- Carries the spinning bell and propeller of a drone's lift motor.
- Datum: lower face of the lower bearing, z up; mm.
- Two 6001 bearings, 12 bore and 8 wide, at z = 0 to 8 and 23 to 31. Their outer rings are tight, so the inner rings must slide on.
- A wave washer, 0.8 high when squeezed, sits on the upper inner ring.
- A circlip for a 12 mm shaft goes under the lower bearing.
- The bell has a 16 mm bore from z = 34 to 43, and is to be fixed for good.
- The propeller's holder sits on the bell's top at z = 43 and centres on a 20 mm pilot up to 3.5 deep. It is screwed to the bell, so the shaft carries no drive torque.
- Thrust: 225 N upward at 4,400 rpm; up to 5,400 rpm unloaded.
- Spray and dust; 1,200 a year.

Balance depends on bearings, bell and propeller sharing one axis. I turn the journal, bell seat and pilot in one chucking from 303 stainless, which cuts freely and stands the spray.

The journal is 11.99 mm, so both inner rings slide. Above them a shoulder at z = 31.8 mm squeezes the wave washer, which pushes the shaft up, the same way as the thrust; the bearings therefore don't change sides in flight.

The seat is 16.04 mm, a press fit in the bell. I don't trust the press alone with the lift: a head of 19.96 mm lies on top of the bell, so thrust pushes metal against metal. The same head, 3 mm high, is the propeller's pilot.

At the bottom, a groove 1.1 mm wide and 11.5 mm across takes the circlip, which passes the 225 N to the lower bearing. The tip ends 3 mm below that bearing with a 0.5 mm chamfer.

CAD program (build123d, mm):

```python
"""Motor shaft. z points up; the brief's datum, the lower face of the lower bearing, is at z = 53 here."""

from build123d import *

LEAD_IN = 0.5  # chamfer on the tip and on the head's top edge
BEARING = (12, 28, 8)
BEARING_Z = (53, 76)
SHAFT_PLAY, PRELOAD_WASHER = 0.01, (12.1, 17, 0.8)  # the shaft slides into the inner rings, and a wave washer presses it the way of the thrust
BELL_TOP = 96
SHAFT_END, SHAFT_HEAD = 50, (20, 3, 16)  # head: diameter, height; seat in the bell
SHAFT_GROOVE = (BEARING_Z[0] - 1.1, 1.1, 11.5)  # for a circlip DIN 471 12: place, width, bottom
UP = (Align.CENTER, Align.CENTER, Align.MIN)
CUT = Mode.SUBTRACT


def outline(points, plane=Plane.XY):
    """A polygon on a plane; a third number rounds that corner."""
    area = sum(p[0] * q[1] - p[1] * q[0] for p, q in zip(points, [*points[1:], points[0]]))
    with BuildSketch(plane) as sketch:
        Polygon(*[p[:2] for p in (points if area > 0 else points[::-1])], align=None)
        for radius in sorted({p[2] for p in points if len(p) > 2}):
            fillet([sketch.vertices().sort_by_distance((*p[:2], 0))[0] for p in points if len(p) > 2 and p[2] == radius], radius)
    return sketch.sketch


def section(points):
    """The (radius, z) section of a round piece."""
    return outline(points, Plane.XZ)


def shaft_section():
    """From the tip to the head; it is pressed into the bell."""
    (head, high, seat), r, shoulder = SHAFT_HEAD, (BEARING[0] - SHAFT_PLAY) / 2, BEARING_Z[1] + BEARING[2] + PRELOAD_WASHER[2]
    head, seat, top = head / 2 - 0.02, seat / 2 + 0.02, BELL_TOP + high
    return [(r - LEAD_IN, SHAFT_END), (r, SHAFT_END + LEAD_IN), (r, shoulder), (seat - 0.3, shoulder), (seat, shoulder + 1), (seat, BELL_TOP), (head, BELL_TOP), (head, top - LEAD_IN), (head - LEAD_IN, top)]


steps, (groove, wide, bottom) = shaft_section(), SHAFT_GROOVE
with BuildPart() as shaft:
    revolve(section([(0, steps[0][1]), *steps, (0, steps[-1][1])]), Axis.Z)
    with Locations((0, 0, groove)):
        Cylinder(BEARING[0], wide, align=UP, mode=CUT)
        Cylinder(bottom / 2, wide, align=UP)

result = shaft.part
```
